This cover closes the top of an L-shaped laboratory tower above a seam 490 mm over the bench. From the tower's rear (x), its connection side (y) and the bench (z), the L below runs to x 192, and from y 290 to 425 it runs on to x 408, with a 100 mm cove between. M4 threads wait in tabs at z 503: two facing rearward at x 4 (y 80 and 345), one facing sideways at y 421 (x 200). A panel of gas fittings lies at y 4, its fittings within x 15 to 155 and up to z 597, and hoses behind it rise to z 650. A 25.4 mm post passes at (268, 385) and a cable grommet for a 14 mm hole sits at (303, 385). A screen swings over the nose with its lower edge at z 506, and each way it swings until it meets this cover. The cover is wiped with ethanol and lifted off for service; 300 a year.

The shape is large and curved and carries no load but the screen's push at either end of its swing, and 300 a year do not repay a steel mould. It is cast in rigid polyurethane with an even 4 mm wall, then painted.

The rear part rises to z 692, which leaves 38 mm of room above the hoses. It then slopes down and runs out in a curve of 90 mm radius to a saddle at z 505, which passes under the screen with 1 mm to spare. Both long sides lean in by 14 mm toward the top.

The opening for the gas fittings spans x 12 to 164 and runs up to z 600. It is open at the lower edge, so the cover lifts straight up past the fittings. The post hole is 26.9 mm, 0.75 mm clear all round.

Three 5.3 mm screw holes have 10 mm seats sunk 1.5 mm, which leaves 2.5 mm of plastic under each head.

The part in CadQuery (millimetres):

```python
"""Top cover."""

import cadquery as cq

Y = (0, 1, 0)
NX = (-1, 0, 0)
WALL = 4
WIDTH = 425
SEAM = 490
TOP = 692
FACE_X = 192
COVE_R = 100
NOSE_Y = 290
BROW_X = 408
NOSE_X = 487
RIDGE_X, SADDLE_X, SADDLE_Z, SADDLE_R, EDGE_R, LEAN_Z, LEAN_IN = 153, 265, 505, 90, 8, 625, 14
HOOD_YS, HOOD_X, HOOD_Z = (80, 345), 200, 503
POST_AT = (268, 385)
POST_D = 25.4
CABLE_HOLE_X = 303
CABLE_HOLE = 14


def outline(plane, *points):
    """A closed wire on the named plane from corners (u, v) or (u, v, radius)."""
    wire = cq.Wire.makePolygon([cq.Vector(p[0], p[1], 0) for p in points], close=True)
    for u, v, size in (p for p in points if len(p) == 3):
        corner = min(wire.Vertices(), key=lambda c: (c.Center() - cq.Vector(u, v, 0)).Length)
        wire = wire.fillet2D(size, [corner])
    wp = cq.Workplane(plane)
    return wp.newObject([wire.moved(wp.plane.location)]).toPending()


def rod(d, z0, z1, at=(0, 0)):
    return cq.Workplane("XY", origin=(*at, z0)).circle(d / 2).extrude(z1 - z0)


HOOD_SCREWS = [((WALL, y, HOOD_Z), NX) for y in HOOD_YS] + [((HOOD_X, WIDTH - WALL, HOOD_Z), Y)]


def hood_sides(inset):
    """The L of the top cover; both sides lean in toward the top."""
    face, near, far = FACE_X - inset, inset, WIDTH - inset
    plan = outline(
        "XY",
        (-9, near), (face, near), (face, NOSE_Y + inset, COVE_R + inset),
        (NOSE_X, NOSE_Y + inset), (NOSE_X, far), (-9, far),
    ).extrude(TOP)
    lean = outline(
        "YZ",
        (near, 0), (near, LEAN_Z, 100), (near + LEAN_IN, TOP),
        (far - LEAN_IN, TOP), (far, LEAN_Z, 100), (far, 0),
    ).extrude(NOSE_X, both=True)
    return (
        plan.intersect(lean)
        .edges()
        .filter(lambda e: abs(e.Center().x - face) < 0.1 and e.Center().y < near + LEAN_IN)
        .fillet(EDGE_R + 2 - inset)
    )


def hood_body(inset):
    """The top cover's outside, or the room in it."""
    low = SEAM - 20
    profile = outline(
        "XZ",
        (0, low), (0, LEAN_Z, 300), (5, TOP, 12), (RIDGE_X, TOP, 20),
        (SADDLE_X, SADDLE_Z, SADDLE_R), (BROW_X - 8, SADDLE_Z, 10), (BROW_X + 11, low),
    )
    if inset:
        profile = profile.offset2D(-inset)
    body = profile.extrude(-WIDTH).intersect(hood_sides(inset))
    faces = [(f, f.Edges()) for f in body.faces().vals()]

    def is_crease(edge):
        if edge.Center().z <= low + inset + 1:
            return False
        middle = edge.positionAt(0.5)
        pair = [f.normalAt(middle) for f, edges in faces if any(edge.isSame(e) for e in edges)]
        return pair[0].dot(pair[1]) < 0.99

    return body.edges().filter(is_crease).fillet(EDGE_R - inset)


cover = (
    hood_body(0)
    .cut(hood_body(WALL))
    .cut(cq.Workplane("XY").box(3 * WIDTH, 3 * WIDTH, SEAM, centered=(True, True, False)))
    .cut(outline("XZ", (12, SEAM - 1), (164, SEAM - 1), (164, 600, 6), (12, 600, 6)).extrude(-WALL))
    .cut(rod(POST_D + 1.5, SEAM, TOP, POST_AT))
    .cut(rod(CABLE_HOLE, SEAM, TOP, (CABLE_HOLE_X, POST_AT[1])))
)
for at, out in HOOD_SCREWS:
    seat = cq.Workplane(cq.Plane(at, normal=out)).workplane(offset=WALL)
    cover = cover.copyWorkplane(seat).pushPoints([(0, 0)]).cboreHole(5.3, 10, 1.5, WALL + 0.5)

result = cover
```
